Upright on the right of a robot's chassis, behind the lift. Datum: floor level at the lift's axis; x to the right, distances rearward, mm.

- It holds the inner end of a rocker's 16 mm pivot pin, 110 back and 100 high. The outer end sits in a lug at x 160. The rocker's tube, 28 in diameter, is lowered in from above, together with the rocker's plate, whose inner face is at x 146. This end of the pin sees up to 2 kN, either way, when the tyre skids sideways.
- It carries a lift-guide bracket, whose inner face is at x 116, with M8 threads 50 and 86 back, 192.5 high: 2 kN up or down, acting at x 126.
- It supports a steel beam and the electronics shelf above it by M4 studs and screws at x 131, 135, 214 and 236 back, on a level 141 high.
- It stands on a floor plate, top 33 high, and meets a bent steel bridge: front face 210 back, top 106 high, outer bend radius 15.
- The left side of the wall, inside x 110, belongs to the lift and to the wheel's motor, which the rocker carries and which comes to x 104. The motor's gearbox crosses ahead of the wall and reaches 31 back as the rocker swings.
- 200 a year.

Three loads meet here, and one plate can take them all, so I cut pivot, tower and ledge from a single 6 mm blank of S235 and bend it once. The stresses are modest: the pin presses with 2,000 / (16 × 6) = 21 MPa. The bracket's 2 kN acts 13 mm off the plate's middle and bends the tower, 64 mm wide less two 9 mm holes, with at most 26,000 / 276 = 94 MPa. Stronger steel would gain nothing.

The tower runs from 36 to 100 mm back and ends 204 mm high, with two 9 mm holes for the bracket's M8 screws. Behind it the plate drops, then turns outward into a ledge 35 mm wide with three M4 threads. The ledge starts 126 mm back because the rocker's tube reaches 124 mm and must pass it on the way down.

The rear lower corner is notched with a 15 mm radius to sit over the bridge's bend. The pivot hole is reamed after welding, in line with the lug, since welding would pull the two apart.

CAD program (FreeCAD, mm):

```python
"""Right motor wall. x = 0 is its inner face, 110 to the right of the lift's axis, and x runs to the left; y runs rearward from that axis and z up from the floor."""

import FreeCAD as App
import Part
from FreeCAD import Vector

PLATE, PLATE_R, WALL_R = 6, 9, 7.5
BASE_Z = 27
FLOOR_Z = BASE_Z + PLATE
BRIDGE_Y = 210
BRIDGE_BAY = (96, 244, 338)
WALL_X, WALL_Y, TOWER_Y = 110, 36, 100
LEDGE_Z, LEDGE_Y, LEDGE_X = 141, 126, 145  # a rocker's pivot tube is lowered past the ledge's front end
LEDGE_HOLES = [(131, 135), (131, 236)]
BEAM_BOLT = (131, 214)
REAR_CASTOR = (75, 23, 100, 22)
CASTOR_H = REAR_CASTOR[2]
BRIDGE_Z = CASTOR_H + PLATE
PIVOT_Y = -110
PIVOT_Z = 100
PIVOT_D = 16
BRACKET_Z = 180
BRACKET_H = 25
BRACKET_BOLTS_Y = (50, 86)
GUIDE_Z = BRACKET_Z + BRACKET_H
CLEAR = {3: 3.4, 4: 4.5, 5: 5.5, 6: 6.6, 8: 9, 12: 13.5}


def outline(*corners):
    """A face through square corners (x, y, z) or rounded ones (x, y, z, radius)."""
    points = [Vector(*c[:3]) for c in corners]
    bends = []
    for i, c in enumerate(corners):
        p = points[i]
        r = c[3] if len(c) > 3 else 0
        a = (points[i - 1] - p).normalize()
        b = (points[(i + 1) % len(points)] - p).normalize()
        bends.append((p + a * r, p + (a + b) * (r * (1 - 0.5 ** 0.5)), p + b * r))
    edges = []
    for i, c in enumerate(corners):
        edges.append(Part.LineSegment(bends[i - 1][2], bends[i][0]).toShape())
        if len(c) > 3:
            edges.append(Part.Arc(*bends[i]).toShape())
    return Part.Face(Part.Wire(edges))


def wall_plate(*side_view):
    """Stands at x = 0, with a tower for the lift's guides."""
    corners = [(WALL_Y, FLOOR_Z), *side_view, (TOWER_Y, GUIDE_Z - 1), (WALL_Y, GUIDE_Z - 1)]
    plate = outline(*[(0, *c) for c in corners]).extrude(Vector(PLATE, 0, 0))
    for y in BRACKET_BOLTS_Y:
        plate = plate.cut(Part.makeCylinder(CLEAR[8] / 2, PLATE, Vector(0, y, BRACKET_Z + BRACKET_H / 2), Vector(1, 0, 0)))
    return plate


def make_motor_wall():
    """Carries a rocker's pivot, and turns its ledge toward +x."""
    root, end = LEDGE_Z - PLATE - WALL_R - 3, BRIDGE_BAY[1]
    wall = wall_plate((BRIDGE_Y, FLOOR_Z), (BRIDGE_Y, BRIDGE_Z, PLATE + PLATE_R), (end, BRIDGE_Z), (end, root), (TOWER_Y, root, 3))
    ledge = outline(
        (LEDGE_X - WALL_X, end, LEDGE_Z),
        (0, end, LEDGE_Z, WALL_R + PLATE),
        (0, end, root),
        (PLATE, end, root),
        (PLATE, end, LEDGE_Z - PLATE, WALL_R),
        (LEDGE_X - WALL_X, end, LEDGE_Z - PLATE),
    ).extrude(Vector(0, LEDGE_Y - end, 0))
    piece = wall.fuse(ledge).removeSplitter()
    for x, y in (*LEDGE_HOLES, BEAM_BOLT):
        piece = piece.cut(Part.makeCylinder(4 / 2, PLATE, Vector(x - WALL_X, y, LEDGE_Z - PLATE)))
    return piece.cut(Part.makeCylinder(PIVOT_D / 2, PLATE, Vector(0, -PIVOT_Y, PIVOT_Z), Vector(1, 0, 0)))


result = make_motor_wall().mirror(Vector(0, 0, 0), Vector(1, 0, 0))
Part.show(result)
```
